This is the plate at the bottom of a glass handler's column, where the steered rear wheels attach. The datum is the kingpin axis. From below, a round bearing housing of 90 mm outside diameter comes up through the plate and must be centred by it. The housing's flange lies against the underside, reaches out beneath the column's sides, and has four M10 screws at (±35.1 across, ±53.5 fore and aft). Their heads, below the flange, also stop the steering.

The column's two side plates, 8 mm thick with inner faces 92 mm apart, stand on top from 32 mm behind the axis to 66 mm ahead. Expect up to 3.3 kN upward and 45 N m of steering torque. It gets wet. Yearly need: 60.

I choose 10 mm S355 plate, laser-cut, with the four holes tapped M10. That gives each screw a thread as long as its diameter, and no nuts are needed between the column's sides.

The 90.2 mm bore centres the housing with 0.2 mm of play. At 128 mm wide, the plate stands 10 mm proud of each side plate, which leaves a ledge for a fillet weld. Its length of 136 mm puts 14.5 mm between each screw's centre and the edge.

The wheel load does not ask much of the plate. The flange bears beneath the column's sides, so the plate is squeezed between them more than it is bent. The screws hold the flange up and take the knocks at the ends of the steering.

CAD program (CadQuery, mm):

```python
"""Column foot."""

from math import asin, cos, degrees, radians, sin
import cadquery as cq

STEER_RANGE = 45  # degrees to each side of straight ahead
PLATE_T = 10
WELD_PLAY = 0.2  # here, of the housing in its bore; it is held by screws, not welded in
COLUMN_FOOT = (128, 136)
KINGPIN_SCREW_R = 64  # their heads are the steering's stops
STEER_STOP = (14, 80, 10)  # the bar that turns with the wheels and meets those heads: radial depth, height, thickness
HOUSING_D = 90


def polar(r, angle):
    return r * cos(radians(angle)), r * sin(radians(angle))


SIDES = (-1, 1)
KINGPIN_SCREW_ANGLE = STEER_RANGE + degrees(asin((STEER_STOP[2] + 16) / 2 / KINGPIN_SCREW_R))  # heads of 16 meet the stop
KINGPIN_SCREWS = [polar(KINGPIN_SCREW_R, side + s * KINGPIN_SCREW_ANGLE) for side in (180, 0) for s in SIDES]


def kingpin_plate(screw_hole):
    return (
        cq.Workplane("XY")
        .rect(*COLUMN_FOOT)
        .extrude(PLATE_T)
        .edges("|Z")
        .fillet(12)
        .faces(">Z")
        .workplane(origin=(0, 0, PLATE_T))
        .hole(HOUSING_D + WELD_PLAY)
        .pushPoints(KINGPIN_SCREWS)
        .hole(screw_hole)
    )


def make_column_foot():
    return kingpin_plate(10)


result = make_column_foot()
```
